Four of these stand round a stack of nested paper cups and let exactly one cup fall for each clockwise turn (seen from above); their axes lie 68 mm from the cup's axis, on fixed 15 mm posts between a base plate at height 0 and a table at 26. A ring gear of 112 teeth, module 1, 20 degrees, lies at heights 0.2 to 6.2 round the cup and turns all four together with at most 2 N m at the cams, shared between them. The cup has a rim 90 mm across and 3 high, is 84 across just beneath it, and nests 6 to 8.5 mm apart and often sticks; a stack of 40 weighs 5.5 N, the air is damp, and 1,200 cams are needed a year.

A cam must hold the lowest rim, take the weight of the rest, then push the freed cup off. Heights here are from its underside.

A ledge with its top at 17.5 mm holds the lowest rim. At a radius of 25.5 it reaches 2.5 mm under the rim and stays 0.5 off the cup's wall.

The blade follows, from 21.5 to 24.5. Its nose is only 0.6 thick and enters between rims whose gap is 20.5 to 23.5 at the tightest nesting. The rim overlaps the cam for about 40 degrees, so the 3 degree gap between ledge and blade never leaves the stack unheld.

A ramp under the blade falls to 7.5 and drives the freed rim 13 mm down, which breaks a sticky cup loose.

Twenty-four teeth mesh with the ring. A quarter of 2 N m is 42 N at the teeth, about 20 MPa. Acetal slides dry on the post and ignores damp. At 1,200 a year, one straight-pull mould makes gear, ledge, blade and ramp together.

The model, in build123d:

```python
"""Release cam."""

import math
from build123d import *

RIGHT, LEFT, BACK, FRONT, UP, DOWN = (Vector(v) for v in ((1, 0, 0), (-1, 0, 0), (0, 1, 0), (0, -1, 0), (0, 0, 1), (0, 0, -1)))
SIDES = (-1, 1)
CUT = Mode.SUBTRACT


def polar(r, angle):
    return r * math.cos(math.radians(angle)), r * math.sin(math.radians(angle))


MODULE, BACKLASH, GEAR_FACE = 1, 0.15, 6
CAM_TEETH = 24
CAM_REACH = 25.5
CAM_POST = 15
CAM_POST_L = 26
GEAR_PLAY = 0.2
CAM_LEDGE, CAM_LEDGE_ARC, CAM_TOP = (15, 17.5), (80, 230), CAM_POST_L - 2 * GEAR_PLAY  # the cup is at 180, and a turn brings the greater angles to it
CAM_BLADE, CAM_BLADE_ARC, CAM_NOSE = (21.5, 24.5), (233, 437), (0.6, 30)  # the nose's thickness and arc
CAM_RAMP, CAM_RAMP_ARC, CAM_RAMP_WALL = 7.5, 154, 2.5  # it falls from the blade to this height, and drives the lowest cup 13 down
CAM_BORE = [(0, 0), (CAM_POST + 0.3, 0), (CAM_POST + 0.7, CAM_TOP), (0, CAM_TOP)]


def across(axis, start, end):
    """The sketch plane for a prism from start to end: its (u, v) are (y, z) for X, (x, z) for Y and (x, y) for Z."""
    return {"X": Plane.YZ.offset(start), "Y": Plane.XZ.offset(-end), "Z": Plane.XY.offset(start)}[axis]


def prism(axis, points, start, end, mode=Mode.ADD):
    """An outline of corners (u, v) or (u, v, radius), extruded."""
    plane = across(axis, start, end)
    with BuildSketch(plane) as outline:
        Polygon(*(p[:2] for p in points), align=None)
        for u, v, r in (p for p in points if len(p) == 3):
            fillet(outline.vertices().sort_by_distance((u, v, 0))[0], r)
    extrude(outline.sketch, end - start, dir=plane.z_dir, mode=mode)


def about(middle, size):
    return middle - size / 2, middle + size / 2


def turned(points, mode=Mode.ADD, at=Plane.XY):
    """A profile of (diameter, height), revolved about the z of a plane."""
    with BuildSketch(Plane(at.origin, at.x_dir, -at.y_dir)) as profile:
        Polygon(*((d / 2, z) for d, z in points), align=None)
    revolve(profile.sketch, Axis(at.origin, at.z_dir), mode=mode)


def gear(teeth, start, end, phase=0):
    """Involute teeth of 20 degrees; one lies on x, turned by phase."""
    pitch, pressure = MODULE * teeth / 2, math.radians(20)
    base, root, tip = pitch * math.cos(pressure), pitch - 1.25 * MODULE, pitch + MODULE

    def half(r):
        roll = math.acos(min(base / r, 1))
        return math.degrees((math.pi * MODULE / 2 - BACKLASH) / (2 * pitch) + math.tan(pressure) - pressure - math.tan(roll) + roll)

    flank, edges = (max(root, base), pitch, tip), []
    for middle in (phase + 360 * k / teeth for k in range(teeth)):
        for side in SIDES:
            edges.append(Edge.make_three_point_arc(*(polar(r, middle + side * half(r)) for r in flank)))
            if base > root:
                edges.append(Edge.make_line(*(polar(r, middle + side * half(r)) for r in (root, base))))
        edges.append(Edge.make_line(polar(tip, middle - half(tip)), polar(tip, middle + half(tip))))
        edges.append(Edge.make_line(polar(root, middle + half(root)), polar(root, middle + 360 / teeth - half(root))))
    extrude(Pos(0, 0, start) * Face(Wire.combine(edges)[0]), end - start, dir=UP)


def sector(points, start, end):
    """A profile of (diameter, height), revolved from one angle to another."""
    with BuildSketch(Plane((0, 0, 0), (*polar(1, start), 0), (*polar(1, start - 90), 0))) as profile:
        Polygon(*((d / 2, z) for d, z in points), align=None)
    revolve(profile.sketch, Axis.Z, end - start)


(low, high), (under, over), (edge, nose) = CAM_LEDGE, CAM_BLADE, CAM_NOSE
rim, hub, inside = 2 * CAM_REACH, MODULE * (CAM_TEETH + 2) + 0.4, 2 * (CAM_REACH - CAM_RAMP_WALL)
end = polar(CAM_REACH, CAM_RAMP_ARC / 2)[1]
with BuildPart() as ramp:  # strips the lowest cup off the stack
    sector([(inside + 0.5, CAM_RAMP), (rim - 0.3, CAM_RAMP), (rim, under), (inside, under)], *about(0, CAM_RAMP_ARC))
    prism("X", [(-end, under), (end, CAM_RAMP), (-end, CAM_RAMP)], 0, CAM_REACH + 1, CUT)
    with BuildPart(mode=Mode.PRIVATE) as draft:
        prism("X", [(0, under), (-0.3, CAM_RAMP), (0, CAM_RAMP)], hub / 2, CAM_REACH + 1)
    add(Rot(0, 0, CAM_RAMP_ARC / 2) * draft.part, mode=CUT)
with BuildPart() as blade:  # its nose is a wedge that enters between the two lowest rims and takes the stack
    sector([(18, under), (rim, under), (rim - 0.1, over), (18, over)], *CAM_BLADE_ARC)
    with BuildPart(mode=Mode.PRIVATE) as wedge:
        prism("X", [(0, under + edge), (polar(CAM_REACH, nose)[1], over), (0, over)], hub / 2 + 0.5, CAM_REACH + 1)
    add(Rot(0, 0, CAM_BLADE_ARC[0]) * wedge.part, mode=CUT)
with BuildPart() as cam:
    gear(CAM_TEETH, 0, GEAR_FACE, 180 / CAM_TEETH)
    turned([(0, GEAR_FACE), (hub - 0.3, GEAR_FACE), (hub, high), (20, high), (19.7, CAM_TOP), (0, CAM_TOP)])
    sector([(18, low), (rim, low), (rim, high), (18, high)], *CAM_LEDGE_ARC)  # the ledge under the lowest rim
    sector([(18, high), (hub, high), (hub + 0.2, under), (18, under)], *CAM_BLADE_ARC)
    add([blade.part, ramp.part])
    turned(CAM_BORE, CUT)

result = cam.part
```
